- Seals 40 cemented magnets on a rotor off from ultra-high vacuum, while their field passes through to magnets outside.
- Datum: front face of the flux ring's front cheek, z = 0.
- Flux ring: 430 steel, with two cheeks 85.14 mm across at z = 0 to 3.5 and 43.7 to 47.2. Gas-tight joints to both.
- Magnet corners between them reach a radius of 42.5 mm.
- Around it stands a fixed wall of 86.8 mm bore; keep at least 0.3 mm of running gap.
- Air sealed inside at 1 bar rises to 1.8 bar in a 250 °C bake, with vacuum outside.
- The bake repeats for the product's life.
- 150 a year.

Between cheeks and fixed wall there is about 0.8 mm of radius. A sleeve 0.4 mm thick, 85.2 mm inside and 86.0 mm outside, leaves a 0.4 mm running gap. The hot trapped air stresses it to only 0.18 × 42.8 / 0.4 = 19 MPa.

Growth decides the material. The sleeve is welded at both ends to 430 steel. 316L grows about 6e-6 per K more, which over 230 K means some 270 MPa, enough to yield in every bake. C-22 differs by about 2e-6 and sees at most 95 MPa along its length. Its seams bend harder and need bake tests. It is also non-magnetic and welds well.

The shape is a plain tube, 47.2 mm long, so both ends lie flush with the cheeks for a laser weld, away from the magnets. It is bored while the pipe is thick, then turned outside on a plug and parted off.

CAD program (CadQuery, mm):

```python
"""Magnet can."""

import cadquery as cq

WALL_ID = 86.8
MAGNET_L = 40
MAGNET_PLAY = 0.1
RUNNING_GAP = 0.4
CAN_T, CHEEK_T = 0.4, 3.5  # the can is welded to the inner flux ring's two cheeks
X_MAGNETS = 52
RING_L = MAGNET_L + 2 * MAGNET_PLAY
X_CAN = X_MAGNETS - CHEEK_T
X_RING_END = X_MAGNETS + RING_L
X_NUT = X_RING_END + CHEEK_T
CAN_L = X_NUT - X_CAN
ROTOR_D = WALL_ID - 2 * RUNNING_GAP
CAN_BORE = ROTOR_D - 2 * CAN_T

can = cq.Workplane("XY").circle(ROTOR_D / 2).circle(CAN_BORE / 2).extrude(CAN_L)

result = can
```
